- Closes the opening above the main fuse in the flat deck of a small field rover. Whatever the rover carries also rests on it.
- Datum: centre of the opening, x to the right, y rearward.
- Opening: 84 (x) × 42 mm, corner radius 6.
- M4 threads in the deck at (±11, +29.5) and (±51, −29.5).
- Round each thread stands a spacer, 8 mm across and 1 mm high.
- A foam seal, 1.5 mm thick, lies between deck and part, follows the part's outline and is squeezed to 1 mm.
- Load: 2 kg, taken as 20 N, anywhere on top.
- Rain, dew, mud and sun. Opened in the field with a hex key.
- Three a year.

The part has to press a seal evenly and carry 20 N, so a flat plate is enough. I laser-cut it from 2 mm 5052-H32 and powder-coat it; nothing needs a bend or a tool.

The outline is 118 × 74 mm, which leaves a land of 17 and 16 mm round the opening. That is wide enough for foam on both sides of each 8 mm spacer, so the seal runs unbroken inside the screws. The corners are rounded to 7 mm.

Four 4.5 mm holes clear the M4 screws. The spacers set the seal's squeeze at the screws, whatever the torque on the key.

The worst place for the load is a rear corner, 48 mm to the side of its screw. Without any help from the foam, 20 N there gives 960 N mm. The load spreads at about 45°, so at the screw only some 48 mm of the width, less the hole, carries it: a section of 29 mm³, about 33 MPa, where the sheet yields at about 160. The sag is near 0.5 mm, which presses the seal harder.

With no load on top, the foam lifts the same corners. A soft closed-cell grade pushes with about 0.03 MPa at this squeeze, some 49 N on the 1,630 mm² of land between a rear screw and the front one. About a quarter of that, 12 N, counts at the corner and lifts it by up to 0.3 mm. The seal there keeps about 0.2 mm of its 0.5 mm squeeze and stands at 1.3 mm, not the 1 mm asked for. That is a miss: 0.2 mm is 13% of the foam's thickness, and a foam seal needs about a quarter to keep rain out. The sheet must become 3 mm, with screws one standard length longer. It is then 3.4 times as stiff, so the corner lifts by about 0.1 mm and the seal keeps 0.4 mm, or 27%. The foam must still be a soft grade.

The part in CadQuery (millimetres):

```python
"""Hatch over the fuse. The opening's centre lies at x = 0, y = -66; z = 0 is the hatch's underside."""

import cadquery as cq

CLEAR = {2.5: 2.9, 3: 3.4, 4: 4.5, 5: 5.5}  # clearance holes
SHEET = 2
HATCH_Y = -66
HATCH = (118, 74)
HATCH_REAR, HATCH_FRONT = [(s * 11, -36.5) for s in (-1, 1)], [(s * 51, -95.5) for s in (-1, 1)]

screws = HATCH_FRONT + HATCH_REAR

hatch = (
    cq.Workplane("XY")
    .center(0, HATCH_Y)
    .rect(*HATCH)
    .extrude(SHEET)
    .edges("|Z")
    .fillet(7)
)
drills = cq.Workplane("XY").pushPoints(screws).circle(CLEAR[4] / 2).extrude(SHEET)

result = hatch.cut(drills)
```
